- Holds and shields a safety laser scanner at the corner of a driverless cart, where trolleys and pots may knock it.
- Datum: the scanner's vertical axis and the floor. "Back" is toward the cart.
- Scanner body: 80 x 80 mm, its two front corners rounded to a radius of 34 mm, from height 188 to 233, with four M5 threads in its top at ±22 mm both ways.
- It looks out below its body, between heights 152 and 188, over 270 degrees. Only the 90 degrees at the back may be covered.
- Mounting wall: 157 mm behind the axis, with M6 threads at ±67 mm across, heights 160 and 212.
- A roof above lies at height 240; a shield plate below has its top at 146.
- Hosed and splashed with fertiliser. 24 a year.

The scanner hangs from its top, so the guard is a cap with the body inside and open space beneath. I use 3 mm stainless 304, since knocks would chip paint and let rust start. It is laser-cut, folded and passivated.

The cap is 100 mm wide, which leaves 7 mm beside the body. Its nose has three flat facets at 45 degrees to one another, as a press brake can't fold a round one. They end at height 188, level with the body's underside, and leave the view free.

Deeper cheeks start 75 mm behind the axis. There, 50 mm out, they lie 34 degrees from straight back, inside the blind 45 on each side. They come down to 147 mm, 1 mm above the shield, and make the bracket stiff. Tabs turned outward at their ends take four M6 screws, which a key can reach from the front. The top lies at 236 mm, 4 mm under the roof.

CAD program (CadQuery, mm):

```python
"""Scanner guard. A cap with a nose of three facets. Its cheeks come down only behind the scanner's 270 degrees."""

import math
import cadquery as cq

SHEET = 2
NOTCH = 185
DIAGONAL = (NOTCH - SHEET) / math.sqrt(2)
SCANNER_AT = (-18, -28)  # the scanner's axis, across and along the diagonal of the cart's cut-off corner, from where the insides of its end and side covers would meet; a negative second value is away from the cart
SCANNER_TOP = 233
SCANNER_H = 45
SCANNER_SCREW = 22
GUARD_T, GUARD_HALF, GUARD_FACET, GUARD_CHEEK, GUARD_SCREW_X, GUARD_SCREW_Z = 3, 50, 35, 75, 67, (160, 212)
SHIELD_Z = 143
CLEARANCE = {3: 3.4, 4: 4.5, 5: 5.5, 6: 6.6, 8: 9, 10: 11, 12: 13.5, 14: 15.5, 16: 17.5}


def pairs(x, v):
    return [(-x, v), (x, v)]


GUARD_SCREWS = [spot for z in GUARD_SCREW_Z for spot in pairs(GUARD_SCREW_X, z)]
GUARD_BACK = DIAGONAL - SCANNER_AT[1]

half, top, low, bend, facet = GUARD_HALF, SCANNER_TOP + GUARD_T, SCANNER_TOP - SCANNER_H, 2 * GUARD_T, GUARD_FACET / 2
flat, back, tab = half - bend, GUARD_BACK - bend, GUARD_SCREW_X + 13
corner, foot = flat * math.tan(math.pi / 8), SHIELD_Z + GUARD_T + 1

nose = (
    cq.Workplane("YZ", origin=(-facet, 0, 0))
    .moveTo(bend - flat, top)
    .lineTo(-flat, top)
    .tangentArcPoint((-half, top - bend), relative=False)
    .lineTo(-half, low)
    .lineTo(GUARD_T - half, low)
    .lineTo(GUARD_T - half, top - bend)
    .tangentArcPoint((-flat, SCANNER_TOP), relative=False)
    .lineTo(bend - flat, SCANNER_TOP)
    .close()
    .extrude(GUARD_FACET)
)

# right half of the top, with its cheek
cheek = (
    cq.Workplane("XZ", origin=(0, -facet, 0))
    .moveTo(0, top)
    .lineTo(flat, top)
    .tangentArcPoint((half, top - bend), relative=False)
    .lineTo(half, foot)
    .lineTo(half - GUARD_T, foot)
    .lineTo(half - GUARD_T, top - bend)
    .tangentArcPoint((flat, SCANNER_TOP), relative=False)
    .lineTo(0, SCANNER_TOP)
    .close()
    .extrude(-(back - GUARD_T + facet))
)
window = (
    cq.Workplane("XY", origin=(0, -half, foot))
    .box(half, half + GUARD_CHEEK, low - foot, centered=False)
    .edges("|X and >Y and >Z")
    .fillet(20)
)

# screw tab, bent out from the back of the cheek
flange = (
    cq.Workplane("XY", origin=(0, 0, foot))
    .moveTo(half, GUARD_CHEEK)
    .lineTo(half, back)
    .tangentArcPoint((half + GUARD_T, GUARD_BACK - GUARD_T), relative=False)
    .lineTo(tab, GUARD_BACK - GUARD_T)
    .lineTo(tab, GUARD_BACK)
    .lineTo(half + GUARD_T, GUARD_BACK)
    .tangentArcPoint((half - GUARD_T, back), relative=False)
    .lineTo(half - GUARD_T, GUARD_CHEEK)
    .close()
    .extrude(top - bend - GUARD_T - foot)
)

plate = (
    cq.Workplane("XY", origin=(0, 0, SCANNER_TOP))
    .polyline([(corner, -flat), (flat, -corner), (flat, -facet), (-flat, -facet), (-flat, -corner), (-corner, -flat)])
    .close()
    .extrude(GUARD_T)
)

guard = cheek.cut(window).union(flange).mirror("YZ", union=True).union(plate)
for turn in (-45, 0, 45):
    guard = guard.union(nose.rotate((0, 0, 0), (0, 0, 1), turn))

guard = (
    guard.copyWorkplane(cq.Workplane("XY", origin=(0, 0, top)))
    .rarray(2 * SCANNER_SCREW, 2 * SCANNER_SCREW, 2, 2)
    .hole(CLEARANCE[5], GUARD_T)
    .copyWorkplane(cq.Workplane("XZ", origin=(0, GUARD_BACK - GUARD_T, 0)))
    .pushPoints(GUARD_SCREWS)
    .hole(CLEARANCE[6], GUARD_T)
)

result = guard
```
